A cookie press feeds its rod forward tooth by tooth. This catch keeps the dough from pushing the rod back between squeezes. Datum: the rod's axis, x toward the grip.

- Teeth: two rows, 1 mm wide, 8 mm apart between centres, tips at x = 4.5, roots at x = 2.7. Pitch 3.5 mm; square face, 0.9 mm of flat root, then a ramp.
- Room: a gap 2 mm deep along the rod, between a flat floor and the head. Two walls in the head, 25.2 mm apart and 2.4 mm thick, are grooved from x = −2 to 11.5 to guide and support it.
- Travel: 3 mm toward the grip, sprung back by a coil spring, 4.5 mm outside and 3.5 mm inside, from x = 13 to 23.
- Two prongs, out to 7.2 mm each side of the middle, push it clear.
- Load: 471 N along the rod.
- 200,000 a year; damp surroundings.

The gap is flat, so a flat plate fills it: one blank, no bends, 1.8 mm thick with 0.2 mm of play.

It spans from wall to wall like a beam. With the teeth 4 mm from the middle and the walls' centres at 13.8 mm, 235 N × 9.8 mm over a section of 9.5 × 1.8 mm gives about 450 MPa. That calls for hardened steel, and so do the tooth faces, at about 235 MPa. I use 420 at 46 HRC, tumbled and passivated.

Lugs 9 mm long run in the grooves and spread the load to about 11 MPa on the walls. Two wings beside the rod lengthen the plate, and the gap between them is 16.4 mm wide, so the prongs reach the working edge.

That edge rests at x = 3.5 and overlaps the teeth by 1 mm, well within the 3 mm travel. A 2.5 mm tang centres the spring. The outer corners are rounded so that they slide without digging in.

The part in CadQuery (millimetres):

```python
"""Catch."""

import cadquery as cq

PLAY = 0.2
SEAT_IN = 12.6
SEAT_T = 2.4
ROD_W = 9
PITCH = 3.5
TOOTH_H = 1.8
LAND = 0.3
ROOT = 0.9
ROOT_X = ROD_W / 2 - TOOTH_H
CATCH_T, CATCH_Y, CATCH_BACK, CATCH_LUG, TANG_L, TANG_W = 1.8, 0.1, 13, (-1, 8), 6, 2.5
BUTTON_W = 14.4
SLOPE = TOOTH_H / (PITCH - LAND - ROOT)
CATCH_X = ROOT_X + SLOPE * (CATCH_Y + CATCH_T - ROOT)


def both_sides(half):
    return half + [(x, -y, r) for x, y, r in reversed(half)]


def rounded(corners, thickness):
    """A polygonal plate from (x, y, corner radius)."""
    plate = cq.Workplane("XY").polyline([c[:2] for c in corners]).close().extrude(thickness)
    for x, y, r in corners:
        if r:
            corner = cq.selectors.NearestToPointSelector((x, y, thickness / 2))
            plate = plate.edges("|Z").edges(corner).fillet(r)
    return plate


def catch_corners():
    """Tang for the spring, back, lugs, wings and working edge, as (x, y, corner radius)."""
    gap, side, lug, r = BUTTON_W / 2 + 1, SEAT_IN - PLAY, SEAT_IN + SEAT_T, CATCH_T / 2
    start, end = CATCH_LUG
    return both_sides([(CATCH_BACK + TANG_L, TANG_W / 2, r), (CATCH_BACK, TANG_W / 2, 0.3), (CATCH_BACK, side, r),
                       (end, side, r), (end, lug, r), (start, lug, r),
                       (start, side, r), (start - 4, side, r), (start - 4, gap, r), (CATCH_X, gap, r)])


result = rounded(catch_corners(), CATCH_T)
```
